When the robot's tool shaft reaches the bottom of its travel, a collar near its upper end must land on a rubber ring and stop it. In the worst case the shaft drops with 6 kg over the full stroke, and the collar takes about 4.5 kN upward.

Take the shaft's upper end as datum. The shaft is 25 mm in diameter and hollow. It has a groove for a DIN 471 circlip, whose lower face lies 4 mm below the end. The collar's underside must come 14 mm below the end, so that it touches 1 mm past the working travel. The rubber ring measures 28 mm inside and 40 mm outside, and lies in a well of 51 mm that the collar dips into.

It can be seen from outside, must not rattle, and has to come off for service with ordinary hand tools. One per robot, so 600 a year.

Friction alone won't hold 4.5 kN: an M4 clamp screw pulls about 4 kN, which grips the shaft with some 2 kN. So the circlip takes the blow, and the screw only keeps the collar still and quiet.

The collar is turned from C45 and plated. At 50 mm it enters the 51 mm well with 0.5 mm all round, and covers the whole rubber ring. It is 14 mm high. The lower 10 mm grip the shaft; the upper 4 mm are bored out to 35 mm, so the circlip lies inside, bears on the recess's floor, and can still be reached with pliers.

One slit of 1.5 mm lets the ring close. The screw crosses it 18 mm from the axis, which leaves 3 mm of wall between its counterbore and the shaft. Its head sits deep inside, so nothing stands out to catch in the well. The thread in the other half is cut 7.25 mm deep from the slit's face, and an M4 x 12 uses 5.25 mm of it.

The part in FreeCAD (millimetres):

```python
"""Top collar, for the quill, which is the tool shaft. z = 0 is the collar's underside, 14 mm below the shaft's upper end; z points up."""

import math
import FreeCAD as App
import Part
from FreeCAD import Vector

PITCH = {3: 0.5, 4: 0.7, 5: 0.8, 6: 1.0, 8: 1.25, 10: 1.5}
CLEAR = {3: 3.4, 4: 4.5, 5: 5.5, 6: 6.6, 8: 9, 10: 11}
LEAD_IN = 0.5


def tan(degrees):
    return math.tan(math.radians(degrees))


def chamfered(profile):
    """A lathe profile of (r, z) or (r, z, chamfer), with its chamfers drawn out."""
    points = []
    for k, p in enumerate(profile):
        ends = (profile[k - 1], profile[(k + 1) % len(profile)])
        points += [p] if len(p) == 2 else [tuple(v + (w - v) * p[2] / math.dist(p[:2], q[:2]) for v, w in zip(p[:2], q)) for q in ends]
    return points


def turn(profile):
    """Revolves a lathe profile about an upright axis."""
    points = [Vector(r, 0, z) for r, z in chamfered(profile)]
    face = Part.Face(Part.makePolygon(points + points[:1]))
    return face.revolve(Vector(0, 0, 0), Vector(0, 0, 1), 360)


QUILL_D = 25


def make_collar(d, height, screw_x, recess, slit=1.5, seat_y=6):
    """A slit stop collar; its clamp screw crosses the slit beside the quill."""
    grip = height - recess
    collar = turn([(QUILL_D / 2, 0, LEAD_IN), (d / 2, 0, 0.8), (d / 2, height, 0.8), (RING_RECESS_D / 2, height, LEAD_IN), (RING_RECESS_D / 2, grip), (QUILL_D / 2, grip)])

    # Clearance hole and counterbore, from the side to the slit
    inward = Vector(0, 1, 0)
    face = Vector(screw_x, -d / 2, grip / 2)
    collar = collar.cut(Part.makeCylinder(CLEAR[4] / 2, d / 2, face, inward))
    collar = collar.cut(Part.makeCylinder(7.5 / 2, d / 2 - seat_y, face, inward))

    # Blind M4 thread beyond the slit
    start = Vector(screw_x, 0, grip / 2)
    depth = 8
    core = (4 - PITCH[4]) / 2
    drill_depth = depth + 3 * PITCH[4]
    collar = collar.cut(Part.makeCylinder(4 / 2, depth, start, inward))
    collar = collar.cut(Part.makeCylinder(core, drill_depth, start, inward))
    collar = collar.cut(Part.makeCone(core, 0, core / tan(59), start + inward * drill_depth, inward))

    return collar.cut(Part.makeBox(d, slit, height, Vector(0, -slit / 2, 0)))


RING_RECESS_D = 35
RING_RECESS = 4

result = make_collar(50, 14, 18, RING_RECESS)
Part.show(result)
```
